- Road wheel of a toy solar car, with a well for a decorative centre.
- Datum: the axle's end face.
- Axle: 2.0 mm steel; from its end, 4.5 mm plain, then 3 mm knurled to 2.1 mm. A 4 mm spacer tube needs a stop 8 mm inboard.
- Centre: 27 mm barrel, 6 mm deep, with a 27.6 x 0.9 mm round flange at its back. It snaps in from outside at any turn.
- A child's thumb presses the wheel on through the centre's hub, below 50 N. No axle end may show.
- A gear of 13.1 mm radius on the axle must clear 6 mm grit. Axles are 57 mm apart.
- Room outboard: 10.5 mm.
- Loads: 12.5 N radial, 4.2 mN m.
- 80,000 a year, on dry paving.

The gear and the grit need a radius above 19.1 mm. I take 21.5 mm, which clears 8.4 mm and leaves 14 mm between front and rear wheels.

PP is cheap, tough and lets the snap features flex. The wheel is a thin drum, 14 mm wide, with six spokes to a long boss. The mould parts at the crown, where the tread is widest, so 22 lugs draw one way and the shallow bands the other.

The blind bore is 8 mm deep and 2.1 mm wide. It guides the axle's pilot before three pointed ribs, on a 1.9 mm circle, crush on the knurl. The boss runs on to the centre's back, so the thumb's push goes straight to the axle.

Three nubs on a 26.9 mm circle catch the 27.6 mm flange by 0.35 mm. Windows under them let the well's wall spring.

CAD program (FreeCAD, mm):

```python
"""Tyre. Z runs outward from the drum's open side; the axle's end face stands at Z = 3.5."""

import math
import FreeCAD as App
import Part
from FreeCAD import Vector

DRAFT = 0.6  # degrees, on faces along a mould's pull
SLOPE = math.tan(math.radians(DRAFT))
SHUT_OFF = 3.5  # degrees, where a mould's steel shuts on steel
SHUT_SLOPE = math.tan(math.radians(SHUT_OFF))
LEAD_IN = 0.3
SHAFT_D = 2
AXLE_L = 60
BORE_OVER = 0.1  # a ribbed bore over its shaft, as much as a knurl's crests stand up
CRUSH_RIBS, CRUSH_TIP, CRUSH_FLANK = 3, 0.1, 20  # pointed ribs, which a thumb crushes with 20 to 45 N
KNURL_SQUEEZE = 0.1
TYRE_R, TYRE_W, TYRE_WALL = 21.5, 14, 1.2
MOUTH_R, CROWN_R, CROWN_Z = 19.8, 20.5, 7
SHOULDER, SIDEWALL = (20.2, 10.8), (17.6, 13.2)
BEAD_EDGE = 0.6
LUGS, LUG_R, LUG_ROOT_W, LUG_TIP_W, LUG_Z = 22, 21.2, 3.8, 2.7, 13.1
BAND_W, BAND_H = 3, 0.3
STUD_W, STUD_L = 1.3, 2.4
WELL_MOUTH_D = 27.9
NUBS, NUB_D, NUB_W, NUB_L, NUB_PLAY = 3, 26.9, 3, 4, 0.1  # snap over the wheel centre's flange and press on its barrel
NUB_WINDOW_W = 8  # under a nub, so that the well's wall springs
SPOKES, SPOKE_W, WEB_Z, WEB_T, WEB_R, WINDOW_CORNER = 6, 2, 4.5, 1.5, 5, 1
RIB_T, RIB_END, RIB_TOE = 0.9, 1.5, 1.2
RIB_START_R, RIB_SET_BACK = 3.4, 0.1  # lands beside the boss for the gates, clear of the spacer
SEAT_L, BOSS_CORE_D = 2, 2.6
BOSS_D, BOSS_OUT = 5, 4.5
WHEEL_X = 26.5  # the open side, from the car's middle
RIM_D, RIM_H, RIM_SUNK = 27, 6, 0.5
FLANGE_H = 0.9
RIM_Z = TYRE_W - RIM_SUNK - RIM_H
NUB_Z = RIM_Z + FLANGE_H + NUB_PLAY
ORIGIN, Z_AXIS = Vector(0, 0, 0), Vector(0, 0, 1)


def polygon(points):
    """A flat face with the given corners."""
    return Part.Face(Part.makePolygon(points + points[:1]))


def polar(shape, count, start_angle=0):
    """Copies of a shape, evenly spaced around Z."""
    return [shape.rotated(ORIGIN, Z_AXIS, start_angle + i * 360 / count) for i in range(count)]


def xz(points):
    """Points of a section, given as (radius, height)."""
    return [Vector(r, 0, z) for r, z in points]


def tangent_arc(start, end, tangent):
    """An arc that leaves its start along the given tangent."""
    chord = end - start
    lean = Vector(tangent).normalize() + Vector(chord).normalize()
    return Part.Arc(start, start + lean * (chord.Length / lean.dot(lean)), end).toShape()


def ring_block(profile, widths):
    """A block on +X: a ring of the given section, cut to the given widths at their heights."""
    ring = polygon([Vector(0, -r, z) for r, z in profile]).revolve(ORIGIN, Z_AXIS, 180)
    sides = [Vector(0, w / 2, z) for w, z in widths] + [Vector(0, -w / 2, z) for w, z in reversed(widths)]
    return ring.common(polygon(sides).extrude(Vector(TYRE_R + 1, 0, 0)))


def press_bore(shaft_d, squeeze, length):
    """A bore that guides its shaft and grips it by pointed ribs, with a lead-in at each open end."""
    mouth, grip = shaft_d / 2 + LEAD_IN, (shaft_d - squeeze) / 2
    rib = [(grip + rise, CRUSH_TIP / 2 + rise * math.tan(math.radians(CRUSH_FLANK))) for rise in (-CRUSH_TIP / 2, LEAD_IN)]
    crush_rib = polygon([Vector(x, -y, 0) for x, y in rib] + [Vector(x, y, 0) for x, y in reversed(rib)]).extrude(Vector(0, 0, length))
    bore = Part.makeCylinder((shaft_d + BORE_OVER) / 2, length).cut(polar(crush_rib, CRUSH_RIBS))
    # The core's seam lies between two ribs
    core = Part.makeCylinder(grip, length).rotated(ORIGIN, Z_AXIS, 180)
    lead_in = Part.makeCone(mouth, mouth - 2 * LEAD_IN, 2 * LEAD_IN)
    return bore.fuse(core).fuse(lead_in).removeSplitter()


def nub_window():
    """The room under a nub, through the well's wall."""
    inner, outer, lean = NUB_D / 2 - LEAD_IN, WELL_MOUTH_D / 2 + TYRE_WALL + 2 * LEAD_IN, (NUB_Z - WEB_Z) * SHUT_SLOPE
    return ring_block([(inner - lean, WEB_Z), (outer + lean, WEB_Z), (outer, NUB_Z), (inner, NUB_Z)], [(NUB_WINDOW_W + 2 * lean, WEB_Z), (NUB_WINDOW_W, NUB_Z)])


well, inner = WELL_MOUTH_D / 2 - (RIM_Z - WEB_Z) * SLOPE, MOUTH_R - TYRE_WALL
well_mouth = (WELL_MOUTH_D / 2 + RIM_H * SLOPE, TYRE_W - BEAD_EDGE)
roof = TYRE_W - 1.5 * TYRE_WALL
buried = MOUTH_R - TYRE_WALL / 2
low, high = CROWN_Z - STUD_L / 2, CROWN_Z + STUD_L / 2
lug = ring_block([(buried, CROWN_Z), (LUG_R, CROWN_Z), (LUG_R - 0.1, LUG_Z), (SIDEWALL[0] - 0.4, SIDEWALL[1] + 0.2), (SIDEWALL[0] - 0.4, roof + 0.2), (buried, SHOULDER[1])],
                 [(LUG_ROOT_W, CROWN_Z), (LUG_TIP_W, TYRE_W)])
band = ring_block([(buried, 0), (MOUTH_R + BAND_H, 0), (CROWN_R + BAND_H, CROWN_Z), (buried, CROWN_Z)],
                  [(BAND_W - BAND_H, 0), (BAND_W, CROWN_Z)])
stud = ring_block([(buried, low), (TYRE_R - 0.05, low), (TYRE_R, CROWN_Z), (TYRE_R - 0.05, high), (buried, high)],
                  [(STUD_W - 0.1, low), (STUD_W, CROWN_Z), (STUD_W - 0.1, high)])
well_back, nub_top = well + TYRE_WALL / 2, NUB_Z + NUB_L
nub = ring_block([(NUB_D / 2, NUB_Z), (well_back, NUB_Z), (well_back, nub_top), (well_mouth[0], nub_top), (NUB_D / 2, NUB_Z + LEAD_IN)],
                 [(NUB_W, NUB_Z), (NUB_W - 2 * NUB_L * SLOPE, nub_top)])
seat = ring_block([(RIM_D / 2 - SEAT_L, WEB_Z + WEB_T), (well_back, WEB_Z + WEB_T), (well_back, RIM_Z), (RIM_D / 2 - SEAT_L + 0.1, RIM_Z)],
                  [(RIB_T + 0.1, WEB_Z), (RIB_T, RIM_Z)])
window = nub_window()

# Drum, shoulder, sidewall and the well for the wheel centre
pitch = 360 / LUGS
outside = xz([(inner - SHOULDER[1] * 2 * SLOPE, SHOULDER[1] - TYRE_WALL), (inner, 0), (MOUTH_R, 0), (MOUTH_R, CROWN_Z), (CROWN_R, CROWN_Z), SHOULDER])
inside = xz([well_mouth, (well, WEB_Z), (well + TYRE_WALL, WEB_Z),
             (well_mouth[0] + TYRE_WALL, roof - LEAD_IN), (well_mouth[0] + TYRE_WALL + LEAD_IN, roof), (SIDEWALL[0] - TYRE_WALL, roof)])
sidewall, bead = xz([SIDEWALL, ((SIDEWALL[0] + well_mouth[0]) / 2, TYRE_W)])
corner, corner_r = inside[-1], 3.5
chord = outside[0] - corner
sagitta = corner_r - math.sqrt(corner_r ** 2 - (chord.Length / 2) ** 2)
corner_mid = corner + chord * 0.5 + Vector(-chord.z, 0, chord.x).normalize() * sagitta
section = Part.Wire(
    Part.makePolygon(outside).Edges
    + [tangent_arc(outside[-1], sidewall, outside[-1] - outside[-2]), Part.Arc(sidewall, bead, inside[0]).toShape()]
    + Part.makePolygon(inside).Edges
    + [Part.Arc(corner, corner_mid, outside[0]).toShape()])
drum = Part.Face(section).revolve(ORIGIN, Z_AXIS, 360)
# The drum's flare, with its seam under a band
flare = polygon(xz([(MOUTH_R, 0), (CROWN_R, CROWN_Z), (MOUTH_R, CROWN_Z)])).revolve(ORIGIN, Z_AXIS, 360)
tyre = drum.fuse(flare.rotated(ORIGIN, Z_AXIS, pitch / 2))

# Tread
tyre = tyre.multiFuse(polar(lug, LUGS))
tyre = tyre.multiFuse(polar(band, LUGS, pitch / 2))
tyre = tyre.multiFuse(polar(stud, 2 * LUGS))

# Spoked web
spoke = Part.makeBox(well_back - WEB_R / 2, SPOKE_W, WEB_T, Vector(WEB_R / 2, -SPOKE_W / 2, WEB_Z))
web = Part.makeCylinder(WEB_R, WEB_T, Vector(0, 0, WEB_Z)).multiFuse(polar(spoke, SPOKES)).removeSplitter()
corners = [e for e in web.Edges if e.BoundBox.ZLength > WEB_T / 2
           and all(abs(math.hypot(v.X, v.Y) - WEB_R) < 0.1 for v in e.Vertexes)]
tyre = tyre.fuse(web.makeFillet(WINDOW_CORNER, corners))

# Boss, and its ribs, which sweep on to the drum
tyre = tyre.fuse(Part.makeCone(BOSS_D / 2, BOSS_D / 2 + (BOSS_OUT + WEB_Z) * SLOPE, BOSS_OUT + WEB_Z, Vector(0, 0, -BOSS_OUT)))
start, knee, toe = (RIB_START_R, RIB_SET_BACK - BOSS_OUT), (well, WEB_Z - RIB_END), (inner + 0.1, RIB_TOE)
outline = xz([toe, (buried, SHOULDER[1]), (SIDEWALL[0] - 0.4, roof + 0.2), (well_back, roof + 0.2), (well_back, WEB_Z), (BOSS_D / 3, WEB_Z),
              (BOSS_D / 3, start[1]), start, knee])
sweep = tangent_arc(outline[-1], outline[0], outline[-1] - outline[-2])
rib = Part.Face(Part.Wire(Part.makePolygon(outline).Edges + [sweep]))
rib = rib.translated(Vector(0, -RIB_T, 0)).extrude(Vector(0, 2 * RIB_T, 0))
flank = [(RIB_T / 2, -BOSS_OUT), (RIB_T / 2 + (BOSS_OUT + TYRE_W) * SLOPE, TYRE_W)]
drafted = polygon([Vector(0, y, z) for y, z in flank] + [Vector(0, -y, z) for y, z in reversed(flank)])
rib = rib.common(drafted.extrude(Vector(TYRE_R, 0, 0)))
tyre = tyre.multiFuse(polar(rib, SPOKES))

# The seats that the wheel centre rests on, and the nubs that hold it there
tyre = tyre.multiFuse(polar(seat, SPOKES))
tyre = tyre.multiFuse(polar(nub, NUBS, 180 / SPOKES))
tyre = tyre.cut(polar(window, NUBS, 180 / SPOKES))
bore = press_bore(SHAFT_D, KNURL_SQUEEZE, AXLE_L / 2 - WHEEL_X + BOSS_OUT)
tyre = tyre.cut(bore.translated(Vector(0, 0, -BOSS_OUT)))

# The boss runs on to the wheel centre's hub, so that a thumb presses straight onto the axle
tyre = tyre.fuse(Part.makeCone(BOSS_D / 2, BOSS_D / 2 - 0.1, RIM_Z - WEB_Z - WEB_T, Vector(0, 0, WEB_Z + WEB_T)))
tyre = tyre.cut(Part.makeCylinder(BOSS_CORE_D / 2, RIM_Z - WEB_Z - LEAD_IN, Vector(0, 0, WEB_Z + LEAD_IN)))

result = tyre.removeSplitter()
Part.show(result)
```
